A swivel castor supports a driverless stacker on each side, beside its battery. The part wanted is the roof of the outrigger above it, to which the castor is fixed. The datum is the castor's swivel axis, with x outward and y toward the forks.
- The castor's plate is 146 x 104 mm and 6 thick, with four M10 holes at x = ±62, y = ±40. Its top face is 125 mm above the floor.
- The chassis sill stands at x = -115 and the rear wall at y = 90.
- An upright apron supports the outer edge at x = 85 and the front edge at y = -100. Its corner is rounded to 20 mm outside.
- A battery door begins 165 mm above the floor, and nothing may stand in its way.
- Worst load: 7.5 kN upward, in an emergency stop.
- A castor must be replaceable from below, by one person.
- 240 a year.

All four edges have something to weld to, so a flat plate is enough: 200 x 190 mm of S355, 10 thick. The castor's plate ends no more than about 42 mm from a support on any side, which keeps the bending short under 7.5 kN.

The four holes are tapped M10. With nuts, a second hand would be needed on top, and they would stand up toward the battery door. Tapped, the castor comes off from below with one key. A 16 mm screw passes the castor's 6 mm plate and fills the deck's full 10 mm of thread.

One corner is rounded to 20 to follow the apron. The plate is symmetric through its thickness, so it serves the other side upside down. Laser cutting, tapping and tumbling are all it needs.

The part in build123d (millimetres):

```python
"""Castor deck. Its origin is over the castor."""

from build123d import *

WALL_T = 10
WALL_HALF = 455
REAR_WALL_Y = 790
SPAN_HALF = 655
OUTRIGGER_Y = 600
APRON_T = 8
APRON_R = 12
CASTOR_X = 570
CASTOR_Y = 700
CASTOR_HOLES = [(x, y) for x in (-62, 62) for y in (-40, 40)]


def outline(points, radii=0):
    """A polygon with one corner radius, or one for each corner."""
    radii = radii if isinstance(radii, list) else [radii] * len(points)
    with BuildSketch() as shape:
        Polygon(*points, align=None)
        for point, r in zip(points, radii):
            if r:
                fillet(shape.vertices().sort_by_distance((*point, 0))[0], r)
    return shape.sketch


def holes(d, points):
    with Locations(*points):
        Circle(d / 2, mode=Mode.SUBTRACT)


x0, x1, y0, y1 = WALL_HALF - CASTOR_X, SPAN_HALF - CASTOR_X, OUTRIGGER_Y - CASTOR_Y, REAR_WALL_Y - CASTOR_Y
with BuildPart() as deck:
    with BuildSketch():
        add(outline([(x0, y0), (x1, y0), (x1, y1), (x0, y1)], [0, APRON_R + APRON_T, 0, 0]))
        holes(10, CASTOR_HOLES)
    extrude(amount=WALL_T / 2, both=True)

result = deck.part
```
